- Closes the end of a bed beam on a robot's floor track and holds the end plate's studs.
- Beam: hollow section 200 high × 100 wide, 5 mm wall, outer corners R10. It is sawn to suit the cap's thickness.
- End plate: 12 mm thick, drawn flat against the cap by two M20 studs on the beam's vertical centre line, 65 below and 51 above its middle.
- The inside of the beam can't be reached once it is closed.
- Load: the 26 kg end plate and the pull of a light bellows.
- Press shop with oil mist; the cap is painted with the bed.
- 800 a year.

The cap has to give two M20 studs a hold where no nut can be put on from behind, so the thread must be in the cap itself. I make it 20 mm thick, which gives each stud one diameter of thread. That is far more than a 26 kg plate needs.

Mild steel S235 welds to the beam without trouble, and a laser cuts the outline in one pass. The outline repeats the beam's own, 100 × 200 with R10 corners, so the weld follows one even joint all round and nothing stands out past the beam's sides.

The threads go right through, 65 below and 51 above the middle. They are tapped after welding, so that heat can't pull them out of shape.

CAD program (CadQuery, mm):

```python
"""Beam cap."""

import cadquery as cq

BEAM_W = 100
BEAM_H = 200
BEAM_R = 10
CAP_T = 20
END_STUDS = (-65, 51)  # over the beam's middle

result = (
    cq.Workplane("XY")
    .box(BEAM_W, BEAM_H, CAP_T, centered=(True, True, False))
    .edges("|Z")
    .fillet(BEAM_R)
    .faces(">Z")
    .workplane(origin=(0, 0, CAP_T))
    .pushPoints([(0, v) for v in END_STUDS])
    .hole(20)  # M20
)
```
